Close the underside of a hollow carriage arm, and carry a cable strip below it. The arm is 80 mm wide, half round about the origin, with straight sides to a flat front at y = 63. Its cavity is 72 mm wide, from y = −30 to 55. It has blind M3 threads at (±30, 58.5) and (0, −33.5).

The strip's foot bears on the cover's underside from y = 2 to 16 and is held by two M3 screws at (20.5, 10) and (31.5, 10). The strip hangs 145 mm down, and a hand may knock its tip with 10 N. A wire with a 6.5 mm round connector already fitted comes down at (17, 27.25).

In front, the tip of a nut's flange, 30 mm across and centred at (0, 78), just reaches the front plane; stay 1 mm clear of it. The room is clean and dry. We build 200 a year.

Acetal plate mills easily, needs no coating and gives the wire's hole an edge that won't cut insulation. At 200 pieces a mould wouldn't pay.

The outline follows the arm but is 76 mm wide, so it laps each 4 mm side wall by 2 mm and never sticks out. Three countersunk M3 holes meet the arm's threads.

The thickness, 6 mm, comes from the strip. A 10 N knock at 145 mm, levered about the foot's edge 6 mm from the screws, pulls each with 10 × 145 / 6 / 2 = 120 N. Over about 28 mm² of thread that is 4.3 MPa, which acetal bears without inserts.

An 8 mm hole passes the connector. The front edge has a shallow scallop of 16 mm radius about the nut's centre, 1 mm deep, so the cover can't push the nut sideways.

The part in CadQuery (millimetres):

```python
"""Bottom cover."""

import cadquery as cq

CLEAR = {3: 3.4, 4: 4.5, 5: 5.5}  # ISO 273 clearance holes
M3_SINK = 6.8  # countersink for ISO 10642 M3
SCREW_Y = -6
NUT_FLANGE_L = 30
PLATFORM_Y = -84
BLOCK_BACK = -21
BLOCK_R = 1
SUPPORT_FRONT = BLOCK_BACK - PLATFORM_Y
NUT_GAP = 1  # the cover stands clear of the nut's flange
FLANGE_ROOM_D = NUT_FLANGE_L + 2 * NUT_GAP
FLANGE_ROOM_AT = (0, SCREW_Y - PLATFORM_Y)
COVER_W, COVER_T = 76, 6
COVER_HOLES = [(-30, 58.5), (30, 58.5), (0, -33.5)]
STRIP_X = 26
STRIP_Y = -60
STRIP_HOLES = [(-5.5, 14), (5.5, 14)]
STRIP_CLIP, FLEX_HOLE_D = (-3, 66), 8  # the hole passes the wire's round connector
CLIP_T = 1
SMALL_CLIP = 3
LARGE_CLIP = 6.4
CLIP_REACH = {SMALL_CLIP: 6, LARGE_CLIP: 7.5}  # from the cable to the screw
FLEX_AT = (STRIP_X + STRIP_CLIP[0] - CLIP_REACH[SMALL_CLIP], STRIP_Y + CLIP_T + SMALL_CLIP / 2)
JOINER_D = 6.5
JOINER_AT = (FLEX_AT[0], STRIP_Y + JOINER_D / 2)
COVER_TAPS = [(STRIP_X + x, STRIP_Y - PLATFORM_Y - y) for x, y in STRIP_HOLES]


def tongue(width, front, thickness):
    """Round about the origin and square at y = front."""
    r = width / 2
    return (
        cq.Workplane("XY")
        .moveTo(-r, 0)
        .threePointArc((0, -r), (r, 0))
        .lineTo(r, front)
        .lineTo(-r, front)
        .close()
        .extrude(thickness)
    )


# looks down, so its y runs backwards
underside = cq.Workplane(cq.Plane(origin=(0, 0, 0), xDir=(1, 0, 0), normal=(0, 0, -1)))

cover = (
    tongue(COVER_W, SUPPORT_FRONT, COVER_T)
    .edges("|Z and >Y")
    .fillet(BLOCK_R)
    .faces(">Z")
    .workplane(origin=(0, 0, 0))
    .pushPoints([FLANGE_ROOM_AT])
    .hole(FLANGE_ROOM_D)
    .pushPoints(COVER_TAPS)
    .hole(3)
    .pushPoints([(JOINER_AT[0], JOINER_AT[1] - PLATFORM_Y)])
    .hole(FLEX_HOLE_D)
    .copyWorkplane(underside)
    .pushPoints([(x, -y) for x, y in COVER_HOLES])
    .cskHole(CLEAR[3], M3_SINK, 90)
)

result = cover
```
